A gripper's motor turns an M8 steel spindle, and this piece must ride on it as the nut and rock two levers at once, with up to 3.2 kN. Each lever carries a 5 mm steel pin, one on either side of the spindle; as the piece travels 14 mm, the pins' distance from the spindle's axis changes from 13.7 mm with the jaws open to 8.0 mm with them shut. The levers' forks are 14.0 mm wide, the palm's wall is 11.5 mm behind the pins when the jaws are shut, and 60 are needed a year.

It is a nut and a sliding bearing in one, both against steel, so I mill it from phosphor bronze. It is an oblong of 14 x 40 mm, 13.8 mm thick, which slides between the forks; the forks' inner sides keep it from turning with the spindle, with 0.1 mm to spare on each face.

The levers swing in arcs while the nut runs straight, so each pin gets a slot across the spindle, 5.06 mm wide, with 0.3 and 0.6 mm to spare at its ends. Each slot carries 1,600 / (5 x 13.8) = 23 MPa, counted over the pin's full width. But a round pin touches the slot's flat side only along a line, and there the peak load presses with about 1,100 MPa by Hertz. That is more than the bronze bears elastically, so the pins will press faint tracks into it, a few microns deep. The slots need grease, and a look at their play whenever the gripper is serviced.

The M8 thread runs through the full 14 mm, eleven turns, and sees about 19 MPa on its flanks at peak. When shut, 7 mm of bronze behind the pins leaves 4.5 mm to the palm's wall. The thinnest place is between thread and slot, 1.2 mm. The pins never press on that wall, but the thread's slanted flanks push it outward with 3,200 x tan 30° / (π x 7.2 x 14) = 5.8 MPa. Across the slot's 5.06 mm that bends it to some 50 MPa, which the bronze bears easily.

The model, in CadQuery:

```python
"""Crosshead."""

import math
import cadquery as cq

PIVOT_H = 176
DRIVE_Y = 30
LINK = 88
LINK_POSE = 30
TONGUE = 13.8
LEVER = 22
LEVER_ANGLE = -78
JAW_OPEN = 60
BOTH = (-1, 1)


def spoke(r, angle, centre=(0, 0)):
    return centre[0] + r * math.cos(math.radians(angle)), centre[1] + r * math.sin(math.radians(angle))


KNUCKLE = spoke(LINK, LINK_POSE, (PIVOT_H, DRIVE_Y))
CROSS_PIN = spoke(LEVER, LINK_POSE + LEVER_ANGLE, (PIVOT_H, DRIVE_Y))
LINK_SHUT = math.degrees(math.asin((KNUCKLE[1] - JAW_OPEN - DRIVE_Y) / LINK))
CROSS_SHUT = spoke(LEVER, LINK_SHUT + LEVER_ANGLE, (PIVOT_H, DRIVE_Y))

slot_in = CROSS_SHUT[1] - 0.3
slot_out = CROSS_PIN[1] + 0.6

result = (
    cq.Workplane("XY")
    .slot2D(26 + 2 * 7, 2 * 7, 90)
    .extrude(TONGUE / 2, both=True)
    .faces(">Z")
    .workplane()
    .pushPoints([(0, side * (slot_in + slot_out) / 2) for side in BOTH])
    .slot2D(slot_out - slot_in + 2 * 2.53, 2 * 2.53, 90)
    .cutThruAll()
    .faces(">X")
    .workplane(origin=(0, 0, 0))
    .hole(8)
)
```
